A laboratory sample carousel turns on a vertical spindle, and this part holds the spindle's bearings under the instrument's deck. Heights are from the top face of the drive plate below, which has a 37 mm bore and four M4 clearance holes on a 53 mm circle. The deck's underside is at 46 mm; the deck is 4 mm thick, with a 44.8 mm opening and the same four holes. Two 20 x 42 x 12 mm bearings with 18 mm sleeves between them fill the height from 0 to 42 mm. Above them the spindle widens to 34 mm from 44 mm up. The rotating hub has a 47 mm recess, open downward from 51.5 mm and closed at 55 mm. Loads are about 65 N down and 4.1 N m of tilt, with chemical spills on the deck; 100 are needed a year.

Both bearings must share one axis, and spills must not reach them. I turn the part from 6061 aluminium, with a single 42 mm bore, 42 mm deep, cut in one chucking, so the two seats can't be out of line. With the bearings 30 mm between centres, 4.1 N m puts about 140 N on each.

The bore ends at a shoulder with a 36 mm opening, which clears the 34 mm spindle by 1 mm. The drive plate's smaller bore closes the stack from below, so no retaining ring is needed.

The body is 64 mm across. That puts the 53 mm screw circle midway in the wall, with 3.5 mm of metal on each side of the M4 threads. Both ends are tapped 10 mm deep. A 44 mm collar rises 8 mm through the deck and ends 4 mm above it. It reaches 2.5 mm into the hub's recess, so liquid has to climb to get in there. The deck's opening leaves 0.4 mm round the collar, where a spill could seep down the outside of the body to the lower bearing, so the housing is bedded to the deck in silicone, which fills that gap.

CAD program (FreeCAD, mm):

```python
"""Spindle housing. The drive plate's top face, from which the brief measures heights, is at z = 100 here."""

import math

import FreeCAD as App
import Part
from FreeCAD import Vector

UP = Vector(0, 0, 1)
DOWN = Vector(0, 0, -1)
PITCH = {3: 0.5, 4: 0.7, 5: 0.8, 6: 1, 8: 1.25}
EDGE = 0.3  # lead-in on turned pieces and seats, and the break of cut edges that a hand meets
DECK_Z = 146
HOUSING_Z, HOUSING_D, HOUSING_PCD, COLLAR_D = 100, 64, 53, 44
MAIN_BEARING = (20, 42, 12)  # 6004
SLEEVE_L = 18
SEAT_TOP = HOUSING_Z + 2 * MAIN_BEARING[2] + SLEEVE_L
HOUSING = (HOUSING_Z, [(HOUSING_D, DECK_Z), (COLLAR_D, 154)], [(MAIN_BEARING[1], SEAT_TOP), (36, 154)])


def polar(r, angle):
    return r * math.cos(math.radians(angle)), r * math.sin(math.radians(angle))


def circle_of(r, count, first=0):
    return [polar(r, first + k * 360 / count) for k in range(count)]


def level(points, z):
    return [Vector(x, y, z) for x, y in points]


HOUSING_POINTS = circle_of(HOUSING_PCD / 2, 4, 45)


def holes(way, points, d, depth):
    """Holes in a face that looks this way."""
    return [Part.makeCylinder(d / 2, depth, p, way * -1) for p in points]


def tapped(way, points, m, depth):
    """Blind threads, drilled three pitches deeper."""
    return holes(way, points, m, depth) + holes(way, points, m - PITCH[m], depth + 3 * PITCH[m])


def stepped(start, steps, inside=False, closed=False):
    """The (radius, z) line of a row of diameters, its proud corners broken."""
    line, way = [], -1 if inside else 1
    for k, (d, end) in enumerate(steps):
        before = k == 0 or way * (d - steps[k - 1][0]) > 2.5 * EDGE
        after = not closed if k == len(steps) - 1 else way * (d - steps[k + 1][0]) > 2.5 * EDGE
        r = d / 2
        before, after = (b and (not inside or d > 12) for b in (before, after))
        line += [(r - way * EDGE, start), (r, start + EDGE)] if before else [(r, start)]
        line += [(r, end - EDGE), (r - way * EDGE, end)] if after else [(r, end)]
        start = end
    return line


def half_section(shape):
    """The face that a turned piece is revolved from."""
    start, outside, inside = shape
    top = outside[-1][1]
    blind = bool(inside) and inside[-1][1] < top
    hollow = stepped(start, inside, True, blind) if inside else [(0, start), (0, top)]
    hollow += [(0, inside[-1][1]), (0, top)] if blind else []
    points = [Vector(r, 0, z) for r, z in stepped(start, outside) + hollow[::-1]]
    return Part.Face(Part.makePolygon(points + points[:1]))


housing = half_section(HOUSING).revolve(Vector(0, 0, 0), UP, 360)
threads = tapped(UP, level(HOUSING_POINTS, DECK_Z), 4, 10)
threads += tapped(DOWN, level(HOUSING_POINTS, HOUSING_Z), 4, 10)

result = housing.cut(threads)
Part.show(result)
```
